- Moving closure of an air start valve: at rest it shuts the supply and leaves the outlet vented; pressed down 3 mm it does the reverse, and the air then holds it there.
- Runs in a 14.5 mm chamber. Datum: the supply seat at the top, a 6.2 mm ring facing down.
- Carries a rubber washer, 10 x 4 x 1.5 mm, pressed 0.2 mm into that seat at rest.
- Hangs on a stem, sealed in a 6 mm bore above the seat, with an M3 stud 5 mm long.
- Vent: a rubber pad with a 10 mm hole, its top face 13 mm below the seat. The piece must press 0.3 mm into it at full stroke.
- Spring: 9 mm outside, its upper end 6.8 mm below the seat at rest; it pushes up with 9 N when pressed.
- Outlet air, through a 2 mm port, vents past the piece. It must hold down from 1.7 bar.
- 1,000 a year.

The piece is a short cup with a seal at each end, turned from brass round bar. It is 14 mm across in the 14.5 mm chamber. The ring gap of about 11 mm² vents the outlet freely, against 3 mm² in the port, and no sliding seal is needed.

The recess on top is 1 mm deep, so the washer stands 0.5 mm proud and meets the seat before any metal does. An M3 thread in its floor takes the stem.

Below, the skirt ends in a narrow lip, 12.5 mm outside and 11.5 inside. A narrow lip seals on rubber with little force. It starts 10.3 mm under the seat, so it meets the pad after 2.7 mm and sinks 0.3 mm. Air then pushes on the area within the lip's mean diameter, 12 mm, less that of the 6 mm stem: 85 mm² x 0.17 MPa = 14 N, more than the spring's 9.

A 9.5 mm pocket inside the skirt centres the spring.

The part in FreeCAD (millimetres):

```python
"""Poppet, drawn at rest. Z points up, and the supply seat lies at z = 24.8 (NOSE_Z)."""

import FreeCAD as App
import Part
from FreeCAD import Vector

M3 = (3, 0.5)
STROKE = 3
CHAMBER = 14.5
NOSE_Z = 24.8
CAP_BORE_DEPTH = 11.5
WASHER = (10, 4, 1.5)
WASHER_SQUEEZE = 0.2
WASHER_Z = NOSE_Z + WASHER_SQUEEZE - WASHER[2]
SPRING_Z = (-2, 18)
SPRING_OD = 9
SKIRT_Z = CAP_BORE_DEPTH + STROKE
POPPET = [(12.5, SKIRT_Z), (CHAMBER - 0.5, SKIRT_Z + 1.5), (CHAMBER - 0.5, WASHER_Z + 0.7), (CHAMBER - 1.1, WASHER_Z + 1)]
POPPET_POCKETS = [(11.5, 1), (SPRING_OD + 0.5, SPRING_Z[1] - SKIRT_Z)]


def post(d, start, end):
    return Part.makeCylinder(d / 2, end - start, Vector(0, 0, start))


points = [(0, POPPET[0][1]), *[(d / 2, z) for d, z in POPPET], (0, POPPET[-1][1])]
profile = Part.makePolygon([Vector(x, 0, z) for x, z in points + points[:1]])
poppet = Part.Face(profile).revolve(Vector(0, 0, 0), Vector(0, 0, 1), 360)
poppet = poppet.cut(post(M3[0], SKIRT_Z, NOSE_Z))
poppet = poppet.cut(post(WASHER[0], WASHER_Z, NOSE_Z))
for d, depth in POPPET_POCKETS:
    poppet = poppet.cut(post(d, SKIRT_Z, SKIRT_Z + depth))

result = poppet
Part.show(result)
```
